- Closes the hollow arm of a pan-tilt head and carries the tilt drive.
- Datum: the tilt axis, on the face toward the camera.
- Arm: 126 mm wide, from 166 mm below to 67 mm above the axis, with 18 mm radii at its top corners.
- The gear unit sits behind: a boss 63 mm in diameter and 15 mm long comes forward from its flange. Six M4 screws reach through it from the rear on a 71 mm circle, the first at 30°.
- The tilt's stop ring, 5 mm thick, runs round the boss in front, held by three M3 screws on an 84 mm circle, the first at 20°.
- Two M16 sockets, 137 mm below the axis, at -6 and +22 mm across, each with two M3 screws 28 mm apart.
- Load: 35 N m peak tilt torque, and 10 kg hanging 66 mm in front.
- 10 a year.

This plate carries the whole tilt load, so it is milled from 6061 and not cut from thin sheet. Both faces need work: the bore's lead-in is at the back and the sunk screws are at the front.

It is 10 mm thick. The gear unit's 15 mm boss then stands 5 mm proud, level with the front of the stop ring. The 63 mm bore locates the unit, and six M4 threads hold it. Peak torque puts 35 / 0.0355 / 6 = 164 N on each screw. The hanging weight adds 10 × 9.81 × 0.066 = 6.5 N m.

The outline follows the arm. Eight sunk M4 screws, 57 mm either side of the middle and 48 mm apart in height, fasten it, with no heads in the way of the moving camera.

At the bottom, two 16.5 mm holes with M3 threads above and below take the sockets. Three more M3 threads are for the ring.

CAD program (CadQuery, mm):

```python
"""Arm face."""

import cadquery as cq

CLEAR = {3: 3.4, 4: 4.5, 5: 5.5, 6: 6.6, 8: 9}
SUNK_HEAD = 2.24  # ISO 10642 head, in diameters
LEAD_IN = 0.5
REBATE = 2
INNER_TOP = 935
PAN_H = 95
TILT_Z = 1220
ARM_W = 126
ARM_TOP = 1287
ARM_CORNER = 18
ARM_SCREW_X, ARM_SCREW_Z = 57, [1086 + 48 * k for k in range(4)]
UNIT_PCD = 71
UNIT_BOSS_D = 63
OUTPUT_H = 18
PILOT_H = 2
TABLE_T = 12
FACE_T = 10
PAN_UNIT_Z = INNER_TOP + PAN_H - PILOT_H
TABLE_Z = PAN_UNIT_Z + OUTPUT_H - PILOT_H
ARM_Z = TABLE_Z + TABLE_T - REBATE
ARM_SOCKET_X, ARM_SOCKET_Z = (-6, 22), 1083  # 25 mm stay free for fingers, from cradle and lens, at both ends of the tilt
RING_PCD = 84
SOCKET_WAY_D = 16.5
SOCKET_SCREW_Y = 14
TILT_PIN_AT = (200, 40)

ARM_HOLES = [(x, z - TILT_Z) for z in ARM_SCREW_Z for x in (-ARM_SCREW_X, ARM_SCREW_X)]
ARM_SOCKETS = [(x, ARM_SOCKET_Z - TILT_Z) for x in ARM_SOCKET_X]
SOCKET_SCREWS = [(x, y + dy) for x, y in ARM_SOCKETS for dy in (-SOCKET_SCREW_Y, SOCKET_SCREW_Y)]


def arm_outline(z0, z1):
    """The arm about the tilt axis; y is up, and z points to the camera."""
    return (
        cq.Workplane("XY", origin=(0, 0, z0))
        .moveTo(0, (ARM_TOP + ARM_Z) / 2 - TILT_Z)
        .rect(ARM_W, ARM_TOP - ARM_Z)
        .extrude(z1 - z0)
        .edges("|Z and >Y")
        .fillet(ARM_CORNER)
    )


def make_arm_face():
    face = cq.Workplane("XY").add(arm_outline(-FACE_T, 0).val())

    # An H7 bore with its lead-in.
    face = (
        face.pushPoints([(0, 0)])
        .hole(UNIT_BOSS_D)
        .faces("<Z")
        .edges(cq.selectors.RadiusNthSelector(-1))
        .chamfer(LEAD_IN)
    )

    return (
        face.pushPoints(ARM_HOLES)
        .cskHole(CLEAR[4], SUNK_HEAD * 4, 90)
        .polarArray(UNIT_PCD / 2, 30, 360, 6)
        .hole(4)
        .polarArray(RING_PCD / 2, TILT_PIN_AT[0] - 180, 360, 3)
        .hole(3)
        .pushPoints(ARM_SOCKETS)
        .hole(SOCKET_WAY_D)
        .pushPoints(SOCKET_SCREWS)
        .hole(3)
    )


result = make_arm_face()
```
